On the battery lid of a toy robot arm, a small circuit board needs protection from fingers while its plugs stay within reach. Taking the lid's top under the centre of the motor plugs as datum, x forward, the board spans x -46 to 30 and y ±18.5 mm with its top 4.2 mm up; six plugs side by side, 15.2 x 5 mm together, rise to 20.7 mm, and a socket 22.4 mm wide and 10.3 mm high faces rearward at x -49.3. Two 2.3 x 8 mm tapping screws come up through lid and board at x -25, y ±14, their heads bearing 1 mm above the lid's top, and a raised block with its rear face at x 44.2 and its top at 12.5 mm carries a screw at x 46.8 whose 9 mm flange can hold an edge; 50,000 a year, indoors.

The tallest thing to be covered is the rear socket at 10.3 mm, so the ceiling lies at 10.7 and the top, 1.8 mm thick, at 12.5 mm. That is level with the block, whose screw flange overlaps the front edge by 1.5 mm and holds it without another post.

It is moulded in ABS and opens straight. A 19 x 11 mm window lets the six plugs through. The opening for the rear socket runs down to the lower rim and narrows upward, so the core forms it and no slide is needed.

Two posts inside come down onto the board and clamp it. Each screw reaches 4.8 mm into its post. The posts stand under round caps 17 mm across, and four ribs run down each side.

CAD program (CadQuery, mm):

```python
"""Board cover. The brief's datum, the lid's top under the centre of the motor plugs, lies at x = -114, y = 0, z = 46 here."""

from math import radians, tan
import cadquery as cq

WALL = 1.8
DRAFT, RIB_DRAFT = 1, 0.6  # two angles
LEAD_IN = 0.3
TAP_PILOT = 1.85
POST_D = 5
LID_TOP = 46
HOOD_X, HOOD_HALF, HOOD_TOP = (-163, -70), 21, 58.5
HOOD_RIBS, HOOD_RIB_END = (-104, -110, -116, -122), HOOD_HALF + 3.5
CAP, CAP_D, CAP_TOP = (-139, 14), 17, 65
BOARD_T = 1.6
BOARD_Z = 48.6
HEADER_X = -114


def both(point):
    """A point and its mirror image across the x axis."""
    return [(point[0], point[1]), (point[0], -point[1])]


def rects(length, width, r, centres, corners=None):
    """Rectangles with rounded corners, one at each centre."""
    return cq.Sketch().push(centres).rect(length, width).reset().vertices(corners).fillet(r)


def level(z):
    return cq.Workplane("XY", origin=(0, 0, z))


def plan(by=0):
    """The hood's outline, set in all round."""
    length = HOOD_X[1] - HOOD_X[0] - 2 * by
    centre = ((HOOD_X[0] + HOOD_X[1]) / 2, 0)
    return rects(length, 2 * (HOOD_HALF - by), 7 - by, [centre], "<X")


def hood_window():
    return rects(19, 11, 1.5, [(HEADER_X, 0)])


def hood_mouth():
    """The opening for the rear socket, seen from behind."""
    return (
        cq.Workplane("YZ", origin=(HOOD_X[0] - 1, 0, 0))
        .polyline([
            (-12.4, LID_TOP - 1),
            (12.4, LID_TOP - 1),
            (11.8, HOOD_TOP - WALL - 0.1),
            (-11.8, HOOD_TOP - WALL - 0.1),
        ])
        .close()
        .extrude(3.5)
    )


def core_pin(d, z0, z1, centre, lead):
    """The pin of a cored hole from z0 up to z1, with a lead-in at z0."""
    off = (z1 - z0) / 2 * tan(radians(RIB_DRAFT))
    return (
        cq.Workplane("XZ", origin=(centre[0], centre[1], 0))
        .polyline([
            (0, z0),
            (d / 2 + off + lead, z0),
            (d / 2 + off, z0 + lead),
            (d / 2 - off, z1),
            (0, z1),
        ])
        .close()
        .revolve(360, (0, 0, 0), (0, 1, 0))
    )


def make_board_cover():
    hood = level(LID_TOP).placeSketch(plan()).extrude(HOOD_TOP - LID_TOP, taper=DRAFT)
    hood = hood.faces(">Z").edges("not >X").chamfer(1.2)

    caps = level(LID_TOP).pushPoints(both(CAP)).circle(CAP_D / 2).extrude(CAP_TOP - LID_TOP, taper=DRAFT)
    hood = hood.union(caps).faces(">Z").edges().fillet(1.2)
    hood = hood.cut(level(CAP_TOP).placeSketch(rects(11, 2, 0.9, both(CAP))).extrude(-0.6))

    for side in (1, -1):
        centres = [(x, side * (13 + HOOD_RIB_END) / 2) for x in HOOD_RIBS]
        ribs = rects(2.6, HOOD_RIB_END - 13, 1, centres)
        hood = hood.union(level(LID_TOP).placeSketch(ribs).extrude(HOOD_TOP + 2 - LID_TOP, taper=RIB_DRAFT))
    bars = rects(1.4, 32, 0.5, [(-150, 0), (-153, 0)])
    hood = hood.union(level(HOOD_TOP).placeSketch(bars).extrude(0.8))

    hood = hood.cut(level(LID_TOP).placeSketch(plan(WALL)).extrude(HOOD_TOP - WALL - LID_TOP, taper=DRAFT))
    hood = hood.cut(
        level(LID_TOP)
        .pushPoints(both(CAP))
        .circle(CAP_D / 2 - WALL)
        .extrude(CAP_TOP - WALL - LID_TOP, taper=DRAFT)
    )

    post_end = BOARD_Z + BOARD_T
    hood = hood.union(
        level(CAP_TOP - WALL)
        .pushPoints(both(CAP))
        .circle((POST_D + 0.2) / 2)
        .extrude(post_end - (CAP_TOP - WALL), taper=RIB_DRAFT)
    )
    for centre in both(CAP):
        hood = hood.cut(core_pin(TAP_PILOT, post_end, CAP_TOP - WALL, centre, LEAD_IN))

    hood = hood.cut(level(HOOD_TOP).placeSketch(hood_window()).extrude(-WALL))
    return hood.cut(hood_mouth())


result = make_board_cover()
```
